Each unit of a battery tower needs a front that covers its steel wall, draws in air and can carry a fan. Positions are from the wall's middle, x across and z up.

- The wall is 590 mm wide; units repeat every 133 mm and fronts must not touch. Depth: 14 mm.
- Locating slots, 9 mm long and 6.5 mm high, lie at x ±265.
- M4 threads lie at x ±184, z ±41. Their screws also hold a cover plate, 394 × 104 mm, whose 9 mm bosses press on this part. The plate is 9 mm deep over its bosses and must sit below the face. Air enters round its edge. A 3.6 mm stub on it reaches back at x 0, z −41.
- The fan, 80 × 80 × 15 mm with a 76 mm bore and 4.3 mm holes at 71.5 mm pitch, goes through an 88 mm square opening in the wall and is fitted without tools.
- Flame class V0; 24,000 a year.

One moulding can be skin, air inlet and fan mount, and 24,000 a year pays for the tool. I use PC-ABS V0 with 2.5 mm walls, 2.1 mm on the recess's long slopes, and 1° of draft.

It is 132.5 mm high, which leaves 0.5 mm between fronts. A recess 11.5 mm deep slopes from 460 × 121 mm at the face to 398 × 108 mm at its floor. The cover plate sits in it 2.5 mm below the face, with room for air round its edge.

Hollow pegs at x ±265 fix the height; the long slots allow for shrinkage and heat. Four ribs stiffen each hollow end, 1.4 mm thick at the root to limit sink marks.

Two pegs enter opposite fan holes and two hooks snap over its rear edge. Each hook bends 0.7 mm over about 15 mm: 1.5 × 1.8 × 0.7/15² = 0.8% strain. The floor is open in front of the barbs, so the mould needs no slides there. The hooks stand 17.6 mm deep in the mould, where straight sides would drag, so they taper by 1° a side, from 10 mm wide at the root to 9.4 mm at the tip.

The part in CadQuery (millimetres):

```python
"""Fascia."""

import math
import cadquery as cq

SIDES = (1, -1)
CORNERS = [(sx, sy) for sx in SIDES for sy in SIDES]
WIDTH = 590
PITCH = 133
CORNER_R = 6
CLEAR = {3: 3.4, 4: 4.5, 5: 5.5, 6: 6.6, 16: 17.5}  # ISO 273 clearance holes
FASCIA_D = 14
JOINT_GAP = 0.5
WALL, ROOT_R, DRAFT = 2.5, 0.7, math.tan(math.radians(1))
RECESS_W, RECESS_H, RECESS_FLOOR_W, RECESS_FLOOR_H = 460, 121, 398, 108
PLATE_SCREW_X, PLATE_SCREW_Z = 184, 41
PLATE_SCREWS = [(sx * PLATE_SCREW_X, sz * PLATE_SCREW_Z) for sx, sz in CORNERS]
FAN_EAR = 13
STUB_D = 3.6
STUB_Z = -PLATE_SCREW_Z
PEG_X, PEG_D, PEG_BORE, PEG_OUT = 265, 6, 3, 3
RIB_ROOT = 1.4
RIB_TIP = 1.1
FASCIA_RIB_ZS = (-42, -14, 14, 42)
FAN = 80
FAN_D = 15
FAN_BORE = 76
FAN_HOLES = 71.5
FAN_PILOT = 4.3
FAN_SCREWS = [(s * FAN_HOLES / 2, s * FAN_HOLES / 2) for s in SIDES]
HOOK_X, HOOK_W, HOOK_T, HOOK_BARB, HOOK_TIP, HOOK_PLAY, HOOK_LEAN, FAN_PEG_L = -14, 10, 1.6, 0.9, 2.5, 0.2, 0.2, 5


def oblong(w, h, r=0):
    """A rectangle about its middle, with corners of radius r."""
    sketch = cq.Sketch().rect(w, h)
    return sketch.vertices().fillet(r) if r else sketch


def taper(*levels):
    """A drafted body through (y, sketch) levels."""
    sketches = [s.moved(cq.Location(cq.Vector(0, 0, -y))) for y, s in levels]
    return cq.Workplane("XZ").placeSketch(*sketches).loft(ruled=True)


def turned(*profile):
    """Revolves a (diameter, y) profile about the Y axis."""
    points = [(d / 2, y) for d, y in profile]
    return cq.Workplane("XY").polyline(points).close().revolve(360, (0, 0, 0), (0, 1, 0))


height, face, lean = PITCH - JOINT_GAP, -FASCIA_D, 2 * FASCIA_D * DRAFT
ramp_w, ramp_h = RECESS_W - RECESS_FLOOR_W, RECESS_H - RECESS_FLOOR_H

# for air; the fan lies on its rim
a, b = FAN_BORE / 2, FAN_BORE / 2 - FAN_EAR
window = (
    cq.Workplane("XZ")
    .polyline([(a, -a), (a, b), (b, a), (-a, a), (-a, -b), (-b, -a)])
    .close()
    .extrude(WALL)
    .edges("|Y")
    .fillet(4)
)
slot_d = STUB_D + 2  # clears the plate's stub
slot = cq.Workplane("XZ").center(0, -a).slot2D(2 * (-a - STUB_Z) + slot_d, slot_d, 90).extrude(WALL)

room = (
    taper(
        (0, oblong(WIDTH - 2 * WALL, height - 2 * WALL)),
        (face + WALL, oblong(WIDTH - 2 * WALL - lean, height - 2 * WALL - lean)),
    )
    .edges("|Z and <Y")
    .fillet(CORNER_R - WALL)
    .cut(
        taper(
            (0, oblong(RECESS_FLOOR_W + 1, RECESS_FLOOR_H + 2, 7)),
            (face + WALL, oblong(RECESS_FLOOR_W + 1 + ramp_w, RECESS_FLOOR_H + 2 + ramp_h, 9)),
        )
    )
)
rib = taper((0, oblong(WIDTH, RIB_TIP)), (face + WALL, oblong(WIDTH, RIB_ROOT)))
for z in FASCIA_RIB_ZS:
    room = room.cut(rib.translate((0, 0, z)))
room = room.edges().filter(lambda e: e.Center().y < -0.1).fillet(ROOT_R)

fascia = (
    taper((0, oblong(WIDTH, height)), (face, oblong(WIDTH - lean, height - lean)))
    .edges("|Z and <Y")
    .fillet(CORNER_R)
)
fascia = (
    fascia.edges()
    .filter(lambda e: abs(e.Center().z) > height / 2 - 1 and e.Center().y < -1)
    .fillet(1.5)
    .cut(room)
    .cut(taper((face, oblong(RECESS_W, RECESS_H, 8)), (-WALL, oblong(RECESS_FLOOR_W, RECESS_FLOOR_H, 6))))
    .cut(window.union(slot))
    .cut(cq.Workplane("XZ").pushPoints(PLATE_SCREWS).circle(CLEAR[5] / 2).extrude(WALL))
)

# Hollow pegs that locate the ends in the front wall
root = FASCIA_D - WALL
peg = turned((PEG_D + 0.4, -root), (PEG_D - 0.1, PEG_OUT), (PEG_BORE + 0.3, PEG_OUT), (PEG_BORE, -root))
for s in SIDES:
    fascia = fascia.union(peg.translate((s * PEG_X, 0, 0)))


def inside_corner(edge):
    """Whether an edge is a long side of the recess floor or lies at the root of a hollow peg."""
    c = edge.Center()
    recess = abs(c.y + WALL) < 0.01 and abs(c.z) > RECESS_FLOOR_H / 2 - 0.01
    peg_root = abs(c.y + root) < 0.01 and math.hypot(abs(c.x) - PEG_X, c.z) < 0.1
    return recess or peg_root


fascia = fascia.edges().filter(inside_corner).fillet(ROOT_R)

# Two pegs locate the fan and two hooks hold it
fan_peg = turned((0, 0), (FAN_PILOT - 0.2, 0), (FAN_PILOT - 0.5, FAN_PEG_L), (0, FAN_PEG_L))
for x, z in FAN_SCREWS:
    fascia = fascia.union(fan_peg.translate((x, 0, z)))
side, foot, catch = FAN / 2 + HOOK_PLAY, FAN / 2 + HOOK_PLAY + HOOK_LEAN, FAN_D + HOOK_PLAY / 2
hook = [
    (0, foot),
    (catch, side),
    (catch, side - HOOK_BARB),
    (catch + HOOK_TIP, side + 0.3),
    (catch + HOOK_TIP, side + HOOK_T - 0.2),
    (ROOT_R, foot + HOOK_T + 0.2),
    (0, foot + HOOK_T + ROOT_R),
]
tip = catch + HOOK_TIP
hook_sides = taper((0, oblong(HOOK_W, height)), (tip, oblong(HOOK_W - 2 * tip * DRAFT, height)))  # drafted towards the tip
for s in SIDES:
    notch = cq.Workplane("XZ").center(s * HOOK_X, s * foot / 2).rect(HOOK_W, foot).extrude(WALL)
    catcher = (
        cq.Workplane("YZ", origin=(s * HOOK_X - HOOK_W, 0, 0))
        .polyline([(y, s * z) for y, z in hook])
        .close()
        .extrude(2 * HOOK_W)
        .intersect(hook_sides.translate((s * HOOK_X, 0, 0)))
    )
    fascia = fascia.cut(notch).union(catcher)

result = fascia
```
